Rear half of a toy robot's left leg frame, black, styled as three ribbed blocks; 100,000 a year. Heights are from the floor, x from the robot's middle, depth from the seam with the front half.

- Hip axle, 5 mm, in the seam at 212 mm, ending at x = 48.7. Ankle pin, 3 mm, in the seam at 62 mm. The leg swings ±10°.
- A rod 3 mm thick and 6 mm wide at x = 28, 8.5 mm deep, joins a 4 mm pin behind the hip to a 3 mm pin behind the ankle. It shifts 1.5 mm lengthwise each way and must not bow sideways.
- Its centring spring, 6 by 14 mm, stands at x = 28, 5.5 mm deep, from 126 to 140 mm.
- The front half's screw posts, 5.4 mm, end 4 mm deep at (x, height) 40, 183; 41, 139; 42.3, 109.
- The ankle bracket's cheeks stand at x = 23.1 and 53.9.
- The pelvis's side stands at x = 17.6. The leg's 8 mm hub, round the hip axle, turns in an 8.6 mm bore there.
- The thigh's and shin's covers are screwed together through the leg. Their 8 mm wells enter it from the inner side and their 5.4 mm posts from the outer side, in the seam at 172, 150, 90 and 74 mm.
- The foot's lead enters in the seam at the top of the hip, at x = 41.5, and leaves under the ankle at x = 46.5.
- Silver brackets, glued on at hip and knee, are notched for 4 mm pegs on the blocks' sides at 182 and 114 mm.

A toe forced up loads the ankle pin with 350 N, shared with the front half.

Splitting the leg on the plane of its axle and ankle pin turns both bearings into half bores that the mould forms without slides. The blocks' ribs run along the draw for the same reason. The material is ABS with 1.6 mm walls. The blocks' ribs stand 1.9 mm proud of that and are solid, so the section there is 3.5 mm and may sink.

The bearings need more than 1.6 mm. The wall is 2.5 mm thick at the inner side of the ankle, 3.4 mm at the inner side of the hip and 4.3 mm at the hip's outer side, round the axle's end. This last is the thickest section: it sets the cooling time and may sink too.

A channel behind the leg houses the rod. Five cross ribs with slots about 3.6 mm wide guide the 3 mm rod, so it slides lengthwise but cannot bow sideways. Longer slots at hip and ankle let its two pins move with the ±10° swing.

The spring sits in a pocket just as long as itself, so the leg has almost no free play about its centre. Three 8 mm wells bring the screw heads down to the front half's posts, and the posts' tips centre the two halves.

The model, in build123d:

```python
"""Left frame rear. x runs from the robot's middle, y up from the floor and z forward from the seam, so depths are negative z."""

import functools
import math
from build123d import *

FRONT, REAR = 1, -1
RIB = 1.2
DRAFT, RIB_DRAFT, SHUT_OFF = 1, 0.6, 3  # the last where the halves of a mould shut on each other
GAP = 0.1
PLAY, PIN_PLAY = 0.2, 0.15  # running fits between mouldings, and on steel pins
PILOT, CLEAR, POST_D, WELL_D, WELL_BORE, WELL_FLOOR, SPIGOT = 2.1, 2.8, 5.4, 8, 5.4, 1.6, 1
HIP_H = 212
ANKLE_H = 62
HIP_TURN = 10
WIRE_D = 1
LOBE_X, LOBE_R, LOBE_Z = 34.5, 16, 15
LEG_DRUMS = {"hip": (34.5, 174), "knee": (37.5, 117), "ankle": (38.5, ANKLE_H)}
LEG_DRUM_R, LEG_DRUM_ROOT_R, LEG_DRUM_W, LEG_DRUM_RIBS, FRAME_WALL = 15.5, 13.6, 30, 6, 1.6
LEG_BLOCKS = {  # half of each ribbed block from the side, (depth, height, radius), from its round end to its square one
    "hip": [(15.5, 152, 14), (15.5, 185, 3), (12.5, 191.5)],
    "knee": [(15.5, 134, 14), (15.5, 108.5, 3), (12.5, 102.3)],
    "ankle": [(15.5, ANKLE_H - LEG_DRUM_R, 15), (15.5, 68, 20), (13.4, 87)],
}
LEG_BLOCK_ENDS, LEG_BLOCK_CHAMFER = {"hip": 189.6, "knee": 104.2, "ankle": 84}, 3.2
TRUNK = [(24.4, 66), (50, 66), (50, 112), (48, 170), (45, 186), (45, 202), (23, 202), (21.6, 180), (22.7, 122), (24.4, 82)]
TRUNK_Z, SPINE_Z, SPINE_X = 9, 13.6, 34.3
FRAME_SCREWS, FRAME_JOINT = [(40, 183), (41, 139), (42.3, 109)], -4  # the brackets leave them free
HIP_HUB_D, HIP_FLANGE_D, HIP_FLANGE_X = 8, 12, (13.6, 15.6)
HIP_AXLE, HIP_PIN, ANKLE_PIN = (5, 97.4), (4, 63), (3, 37.5)  # diameter and length
HIP_STOP_X, HIP_STOP_HALF, HIP_STOP_Z, HIP_CHEEK = 22.7, 6, 10, (18.2, 10.5)  # lugs on the pelvis end the swing in the cheek of each leg
ROD_X, ROD_BEHIND, ROD_T, ROD_W, ROD_EYE, ROD_GUIDES = 28, 8.5, 3, 6, 2.1, (198, 174, 156, 102, 82)  # ROD_EYE: the ring round each pin
LEAD_CLIPS, LEAD_X, LEAD_Z = (193, 158, 99, 82), 34.5, 5.8  # ribs of the front frame hold the foot's lead, and keep the rod from bowing
LEG_SPRING = (6, 0.8, 14)
LEG_SPRING_H = 126
BRACKET_PEG_D, BRACKET_PEG_H = 4, {"hip": 182, "knee": 114}  # on the ends of the drums; the brackets are notched for them
THIGH_SCREWS = (172, 150)
SHIN_SCREWS = (90, 74)
FOOT_WIRE_X = 49.5
HIP_WIRE_X = 41.5
UPRIGHT = Plane.XZ.location  # stands a piece up that is drawn with y up and z forward
SIDEWAYS = Plane.YZ.location  # lays z along x
TO_Y = Rot(-90, 0, 0)


def cut(*tools):
    add(list(tools), mode=Mode.SUBTRACT)


def common(a, b):
    return Compound(a.intersect(b).solids())


def less(a, *tools):
    return Compound(ShapeList([a.cut(*tools)]).solids()) if tools else a


def joined(a, *others):
    return Compound(ShapeList([a.fuse(*others)]).solids())


def polar(r, degrees):
    return r * math.cos(math.radians(degrees)), r * math.sin(math.radians(degrees))


def both_sides(half):
    """A closed outline from its right half."""
    return [*half, *[(-p[0], *p[1:]) for p in reversed(half) if p[0]]]


def moved_out(points, grow):
    """The corners of a closed outline whose sides are moved outward by grow; radii follow."""
    spots = [Vector(p[0], p[1]) for p in points]
    turn = math.copysign(1, sum(a.cross(b).Z for a, b in zip(spots, spots[1:] + spots[:1])))
    corners = []
    for k, (p, b) in enumerate(zip(points, spots)):
        u, v = (b - spots[k - 1]).normalized(), (spots[(k + 1) % len(spots)] - b).normalized()
        corner = b + Vector(u.Y + v.Y, -u.X - v.X) * (turn * grow / (1 + u.dot(v)))
        corners.append((corner.X, corner.Y, *[max(r + grow * math.copysign(1, u.cross(v).Z * turn), 0.15) for r in p[2:] if r]))
    return corners


def outline(points, z=0.0):
    """A closed wire through corners (x, y) or (x, y, radius)."""
    spots, corners = [Vector(p[0], p[1], z) for p in points], []
    for k, (p, b) in enumerate(zip(points, spots)):
        u, v = (b - spots[k - 1]).normalized(), (spots[(k + 1) % len(spots)] - b).normalized()
        r, half = sum(p[2:]), math.radians(u.get_angle(v)) / 2
        corners.append([b - u * r * math.tan(half), b + (v - u).normalized() * (r / math.cos(half) - r), b + v * r * math.tan(half)] if r else [b])
    edges = []
    for corner, following in zip(corners, corners[1:] + corners[:1]):
        edges += [Edge.make_three_point_arc(*corner)] if len(corner) == 3 else []
        edges.append(Edge.make_line(corner[-1], following[0]))
    return Wire(edges)


def prism(points, z0, z1, draft=DRAFT, grow=0.0):
    """An outline extruded from z0 to z1. It narrows on the way by the draft, or widens if that is negative."""
    lean = abs(z1 - z0) * math.tan(math.radians(draft))
    return Solid.make_loft([outline(moved_out(points, grow), z0), outline(moved_out(points, grow - lean), z1)], ruled=True)


def two_way(points, half, draft=DRAFT):
    """A prism with draft both ways from z = 0."""
    return joined(prism(points, 0, half, draft), prism(points, 0, -half, draft))


def oblong(x0, x1, y0, y1, r=0):
    return [(x0, y0, r), (x1, y0, r), (x1, y1, r), (x0, y1, r)]


def centred(width, height, r=0, at=(0, 0)):
    return oblong(at[0] - width / 2, at[0] + width / 2, at[1] - height / 2, at[1] + height / 2, r)


def block(x0, x1, y0, y1, z0, z1):
    return Solid.make_box(abs(x1 - x0), abs(y1 - y0), abs(z1 - z0), Plane((min(x0, x1), min(y0, y1), min(z0, z1))))


def rib(x0, x1, y0, y1, tip, root):
    """A rib of these sizes at its tip, thicker toward its root."""
    return prism(oblong(x0, x1, y0, y1), tip, root, -RIB_DRAFT)


def rod(d, z0, z1, at=(0, 0), draft=0.0):
    """A round of diameter d at z0, which narrows toward z1 by the draft."""
    length, base = abs(z1 - z0), Plane((*at, z0), x_dir=(1, 0, 0), z_dir=(0, 0, z1 - z0))
    return Solid.make_cone(d / 2, d / 2 - length * math.tan(math.radians(draft)), length, base) if draft else Solid.make_cylinder(d / 2, length, base)


def rod_x(d, x0, x1, y=0.0, z=0.0, draft=0.0):
    return Pos(0, y, z) * SIDEWAYS * rod(d, x0, x1, draft=draft)


def collar_x(d, x0, x1, y=0.0):
    """A disc across x, whose faces have draft both ways from z = 0."""
    return common(rod_x(d, x0 - 1, x1 + 1, y), two_way(oblong(x0, x1, y - d, y + d), d))


def rod_y(d, y0, y1, x=0.0, z=0.0):
    return Pos(x, 0, z) * TO_Y * rod(d, y0, y1)


def turned(points):
    """A body of revolution about z through corners (radius, z) or (radius, z, fillet)."""
    return Solid.revolve(Face(UPRIGHT * outline(points)), 360, Axis.Z)


def half_space(side, level=0.0):
    return block(-200, 200, -200, 400, level, level + side * 100)


def post(at, tip, root, d=POST_D, floor=None):
    """A screw post with its cored pilot."""
    return less(rod(d, tip, root, at, -RIB_DRAFT), rod(PILOT, tip, floor or root, at, RIB_DRAFT))


def well(at, joint, root):
    """The tube that brings a screw's head down to its post; the post's tip is centred in its end."""
    return rod(WELL_D, joint + math.copysign(SPIGOT, joint - root), root, at, -RIB_DRAFT)


def well_bore(at, joint, root):
    return rod(WELL_BORE, joint - math.copysign(WELL_FLOOR, joint - root), root, at, -RIB_DRAFT)


def well_cuts(at, joint, root):
    way = math.copysign(1, joint - root)
    return [well_bore(at, joint, root), rod(CLEAR, joint - 2 * way, joint + way, at), rod(POST_D + PLAY, joint, joint + 2 * way, at)]


def standing_out(features, side):
    """What stands beyond a shell's rim, on this side."""
    return [common(feature, half_space(side)) for feature in features]


def ribbed(r, root, width, ribs):
    """The outer corners (radius, z) of a ribbed drum."""
    pitch, corners = (width - 3) / (ribs - 1), []  # the ribs' round edges are chamfers
    for k in range(ribs - 1):
        z = -width / 2 + 1.5 + (k + 0.5) * pitch
        corners += [(r, z - 1.6), (r - 0.4, z - 1.2), (root, z - 0.8), (root, z + 0.8), (r - 0.4, z + 1.2), (r, z + 1.6)]
    return [(r, -width / 2 + 0.4), *corners, (r, width / 2 - 0.4)]


def leg_block(name, side, inset=0.0):
    """Half of a block like a servo's case: its ribs run straight from the square end, and round the other."""
    x, end, half, corner = LEG_DRUMS[name][0], LEG_BLOCK_ENDS[name], LEG_DRUM_W / 2, LEG_BLOCK_CHAMFER
    profile, way = [(y, z, *r) for z, y, *r in both_sides(LEG_BLOCKS[name])], math.copysign(1, end - LEG_BLOCKS[name][0][1])
    edge = [(LEG_DRUM_ROOT_R - inset, 0)] if inset else ribbed(LEG_DRUM_R, LEG_DRUM_ROOT_R, LEG_DRUM_W - 0.6, LEG_DRUM_RIBS)[1:-1]
    levels = [(edge[0][0], -half - 1), *edge[bool(inset) :], (edge[-1][0], half + 1)]
    ribs = Solid.make_loft([SIDEWAYS * outline(moved_out(profile, r - LEG_DRUM_R), x + at) for r, at in levels], ruled=True)
    plan = both_sides([(half, end - way * 60), (half, end - way * corner), (half - corner, end)])
    return common(ribs, Pos(x, 0) * prism(plan, 0, side * 20, DRAFT, -inset))


@functools.cache
def frame_skin(side, inset=0.0):
    """Half of the left leg's black frame: the lobe at the hip, three ribbed blocks and the trunk between them."""
    half = LEG_DRUM_W / 2 - inset
    drums = [leg_block(name, side, inset) for name in LEG_BLOCKS]
    lobe = Pos(LOBE_X, HIP_H) * turned([(0, 0), (LOBE_R - inset, 0), (LOBE_R - inset - 0.3, side * (LOBE_Z - inset), 2 - inset), (0, side * (LOBE_Z - inset))])
    cheek = prism(oblong(HIP_CHEEK[0], LOBE_X - 5, HIP_H - HIP_CHEEK[1], HIP_H + HIP_CHEEK[1]), 0, side * (LOBE_Z - PLAY - inset), RIB_DRAFT, -inset)
    parts = [lobe, cheek, *drums]
    if not inset:
        parts += [common(rod_x(BRACKET_PEG_D, LEG_DRUMS[drum][0] - half - 2.4, LEG_DRUMS[drum][0] + half + 2.4, y), half_space(side)) for drum, y in BRACKET_PEG_H.items()]
    if side == REAR:  # channel for the rod
        parts.append(prism([TRUNK[0], (SPINE_X, TRUNK[0][1]), (SPINE_X, TRUNK[6][1]), *TRUNK[6:]], 0, -SPINE_Z + inset, DRAFT, -inset))
    return joined(prism(TRUNK, 0, side * (TRUNK_Z - inset), DRAFT, -inset), *parts)


def frame_bores():
    """Holes in the frame's seam, for the hip axle, the covers' posts, the ankle pin and the foot's lead."""
    holes = [rod_x(HIP_AXLE[0] + PIN_PLAY, HIP_FLANGE_X[0] - 1, HIP_AXLE[1] / 2 + 0.3, HIP_H), rod_x(ANKLE_PIN[0] + PIN_PLAY, LEG_DRUMS["ankle"][0] - 17, LEG_DRUMS["ankle"][0] + 17, ANKLE_H)]
    for y in (*THIGH_SCREWS, *SHIN_SCREWS):
        holes += [rod_x(WELL_D + 0.7, 17, ROD_X, y), rod_x(WELL_D + 0.7, 43, 56, y)]
    return [*holes, rod_y(4, HIP_H + 9, HIP_H + LOBE_R + 1, HIP_WIRE_X), rod_y(6, ANKLE_H - LEG_DRUM_R - 1, ANKLE_H - 10, FOOT_WIRE_X - 3)]


def rod_pin_slots():
    """The rod's pins swing freely in them."""
    x, half, swing = LEG_DRUMS["ankle"][0], LEG_DRUM_W / 2, polar(ROD_BEHIND, HIP_TURN)[1] + 0.5
    spans = [(HIP_CHEEK[0] - 1, HIP_CHEEK[0] + 4.2, HIP_H, HIP_PIN[0] / 2), *[(x + way * (half - 4.2), x + way * (half + 1), ANKLE_H, ANKLE_PIN[0] / 2) for way in (-1, 1)]]
    return [prism(oblong(a, b, y - swing - r, y + swing + r), -ROD_BEHIND + r + 0.6, -18, -SHUT_OFF) for a, b, y, r in spans]


def hip_stop_notch():
    """Its flanks meet the pelvis's lug face to face."""
    cos, sin = polar(1, HIP_TURN)
    levels = [(z, (HIP_STOP_HALF + z * sin) / cos, HIP_STOP_X + gap) for z, gap in ((HIP_STOP_Z - 1.5, 0.5), (LOBE_Z + 1, 0.6))]
    return Solid.make_loft([outline(oblong(HIP_CHEEK[0] - 1, end, HIP_H - half, HIP_H + half), z) for z, half, end in levels], ruled=True)


def frame_half(side):
    add(frame_skin(side))
    add(common(rod_x(HIP_HUB_D, HIP_FLANGE_X[0] + GAP, HIP_CHEEK[0] + 1, HIP_H), half_space(side)))
    ankle = LEG_DRUMS["ankle"][0] - LEG_DRUM_W / 2
    spans = ((HIP_CHEEK[0], HIP_CHEEK[0] + 3.4, HIP_H, 12), (HIP_AXLE[1] / 2 - 2.5, LOBE_X + LOBE_R, HIP_H, 4.5), (ankle, ankle + 2.6, ANKLE_H, 5.4))
    bearings = [rib(a, b, y - half, y + half, 0, side * 20) for a, b, y, half in spans]
    if side == FRONT:
        posts = [post(at, FRAME_JOINT, 20) for at in FRAME_SCREWS]
        x, y = FRAME_SCREWS[-1]
        web = rib(x - 1.9, x + 1.9, LEG_BLOCK_ENDS["knee"] + 1, y - 1.6, 0, 20)  # ties the lowest post to the knee's end
        lining = rib(HIP_CHEEK[0], HIP_STOP_X + 2.3, HIP_H - 12, HIP_H + 12, HIP_STOP_Z - 3.2, 20)
        clips = [less(rib(18, LEAD_X + 3.5, y, y + RIB, LEAD_Z - 2, 20), prism(centred(2 * WIRE_D - GAP, 6, 0, (LEAD_X, y)), 20, 0, -RIB_DRAFT)) for y in LEAD_CLIPS]
        backs = [rib(ROD_X - 1.2, ROD_X + 1.2, y, y + RIB, ROD_W / 2 + 0.6 - ROD_BEHIND, 20) for y in LEAD_CLIPS]
        cut(less(frame_skin(side, FRAME_WALL), *posts, web, *bearings, lining, *clips, *backs), hip_stop_notch())
        add([*standing_out([*posts, *backs], REAR), common(collar_x(HIP_FLANGE_D, *HIP_FLANGE_X, HIP_H), half_space(FRONT))])  # the pelvis closes over the flange
    else:
        d, _, long = LEG_SPRING
        pocket = rib(ROD_X - 8, ROD_X + d / 2 + 1.5, LEG_SPRING_H - RIB, LEG_SPRING_H + long + RIB, -1, -20)  # seats the centring spring
        pocket = less(pocket, prism(centred(d + 0.6, long + 0.12, 0, (ROD_X, LEG_SPRING_H + long / 2)), 0, -20, RIB_DRAFT), prism(centred(d + 1.8, long + 1.3, 0, (ROD_X, LEG_SPRING_H + long / 2)), -1, -2.4, 25))
        guides = [pocket, *[rib(ROD_X - 8, ROD_X + 3.6, y, y + RIB, -5, -20) for y in ROD_GUIDES]]
        way = prism(oblong(ROD_X - ROD_T / 2 - PLAY, ROD_X + ROD_T / 2 + PLAY, ANKLE_H, HIP_H), -20, 0, -RIB_DRAFT)
        cut(less(frame_skin(side, FRAME_WALL), *bearings, *[less(guide, way) for guide in guides], *[well(at, FRAME_JOINT, -20) for at in FRAME_SCREWS]))
        eye_room = rod_x(2 * (ROD_BEHIND + ROD_EYE + PLAY) + ANKLE_PIN[0] + PIN_PLAY, ROD_X - 3, ROD_X + 3, ANKLE_H)
        cut(prism(oblong(ROD_X - 2, ROD_X + 2, ANKLE_H, ANKLE_H + 8), 0, -ROD_BEHIND - ROD_W / 2 - 0.4), common(eye_room, prism(oblong(ROD_X - 2, ROD_X + 2, ANKLE_H - 6, ANKLE_H + 8), 0, -20)))
        cut(*rod_pin_slots(), *[tool for at in FRAME_SCREWS for tool in well_cuts(at, FRAME_JOINT, -20)])
    cut(*frame_bores())


@functools.cache
def make_left_frame_rear():
    with BuildPart() as frame:
        frame_half(REAR)
    return frame.part


result = make_left_frame_rear()
```
